Design the output shaft of a small servo that drives joint pieces at both ends. Datum: the middle of the case, z along the shaft.

- Bearings: two brass bushes, 6 mm bore, at 11.5 to 13.5 mm either side of the middle; their inner flanges also locate the shaft endwise.
- Gear: at z = 8.1 to 10.9, put on from the upper end. Its bore is 7.06 mm with four flats 6.26 across; retaining compound fills the play and holds it on its seat.
- Position sensor: rotor at z = −10.1 to −7.9, 7.02 mm bore with one flat 3.11 from the axis.
- Joint pieces: sockets from 13.8 to 18.5 mm at both ends, with two flats 4.5 apart, a third 2.25 from the axis, and a round side opposite that one. The sensor's flat lies on the third flat's side. Most pieces are held by an M2 screw, which reaches in as far as 14 mm.
- Torque: 1.07 N m peak.
- Sixteen go into one light walking robot, so grams count.
- 48,000 a year, greased, indoors.

Peak torque is small for a section this size. Through one end, taken as a 4.5 mm round with a 2 mm bore, 1.07 N m gives about 62 MPa of shear. Aluminium 7075-T6 carries that easily, and steel would add about 6 g to each shaft. Bare aluminium would wear in the bushes, so the shaft is anodised.

It is turned with both journals in one chucking, which keeps them in line, and the flats are milled afterwards.

- The body is 7 mm between shoulders at ±11.35 mm, which leaves 0.15 mm of float at each bush flange.
- The journals are 5.96 mm, for a running fit.
- Four flats, 6.2 across, start at z = 8.1. The step at their foot is the gear's seat.
- One flat below z = −7.4 turns the sensor.
- Each end is threaded M2 for 5.5 mm, so the screw never bottoms. The wall beside the thread is 1.25 mm at the flats.

CAD program (FreeCAD, mm):

```python
"""Output shaft."""

import math

import FreeCAD as App
import Part
from FreeCAD import Vector

SHAFT_D, SHAFT_FIT, SHAFT_BODY_D, SHAFT_SHOULDER, SHAFT_END = 6, 0.04, 7, 11.35, 18.5
END_FLATS, END_FLATS_FROM, KEY_FLATS, POT_FLAT_TO = 4.5, 13.6, 6.2, -7.4
THREAD_D, THREAD_PITCH, THREAD_DEPTH, TAP_DRILL_DEPTH, CENTRE_D, SHAFT_CHAMFER, BODY_CHAMFER = 2, 0.4, 5.5, 7, 2.5, 0.3, 0.2
LEVELS = [(2.25, 3.35), (3.8, 5.7), (6.15, 7.65), (8.1, 10.9)]  # lower and upper faces of the servo's four gear wheels; the last is the gear on this shaft


def block(x0, x1, y0, y1, z0, z1):
    """A box between two opposite corners."""
    return Part.makeBox(abs(x1 - x0), abs(y1 - y0), abs(z1 - z0), Vector(min(x0, x1), min(y0, y1), min(z0, z1)))


def square(side, z0, z1):
    return block(-side / 2, side / 2, -side / 2, side / 2, z0, z1)


def shaft_profile():
    """(radius, z) of one half of the shaft, from its end inward."""
    r = (SHAFT_D - SHAFT_FIT) / 2
    return [(r - SHAFT_CHAMFER, SHAFT_END), (r, SHAFT_END - SHAFT_CHAMFER), (r, SHAFT_SHOULDER),
            (SHAFT_BODY_D / 2 - BODY_CHAMFER, SHAFT_SHOULDER), (SHAFT_BODY_D / 2, SHAFT_SHOULDER - BODY_CHAMFER)]


drill_r = (THREAD_D - THREAD_PITCH) / 2
bore = [(0, SHAFT_END - TAP_DRILL_DEPTH - 0.6 * drill_r), (drill_r, SHAFT_END - TAP_DRILL_DEPTH), (drill_r, SHAFT_END - THREAD_DEPTH),
        (THREAD_D / 2, SHAFT_END - THREAD_DEPTH), (THREAD_D / 2, SHAFT_END - (CENTRE_D - THREAD_D) / 2 * math.sqrt(3)), (CENTRE_D / 2, SHAFT_END)]
half = bore + shaft_profile()
points = [Vector(r, 0, z) for r, z in half + [(r, -z) for r, z in reversed(half)]]
shaft = Part.Face(Part.makePolygon(points + points[:1])).revolve(Vector(0, 0, 0), Vector(0, 0, 1), 360)

for way in (-1, 1):
    start, end = way * END_FLATS_FROM, way * SHAFT_END
    flats = block(-END_FLATS / 2, SHAFT_BODY_D, -END_FLATS / 2, END_FLATS / 2, start, end)
    shaft = shaft.cut(square(2 * SHAFT_BODY_D, start, end).cut(flats))
key = square(KEY_FLATS, LEVELS[3][0], SHAFT_END)
shaft = shaft.cut(square(2 * SHAFT_BODY_D, LEVELS[3][0], SHAFT_END).cut(key))
shaft = shaft.cut(block(-KEY_FLATS / 2, -SHAFT_BODY_D, -SHAFT_BODY_D, SHAFT_BODY_D, POT_FLAT_TO, -SHAFT_END))

result = shaft.removeSplitter()
Part.show(result)
```
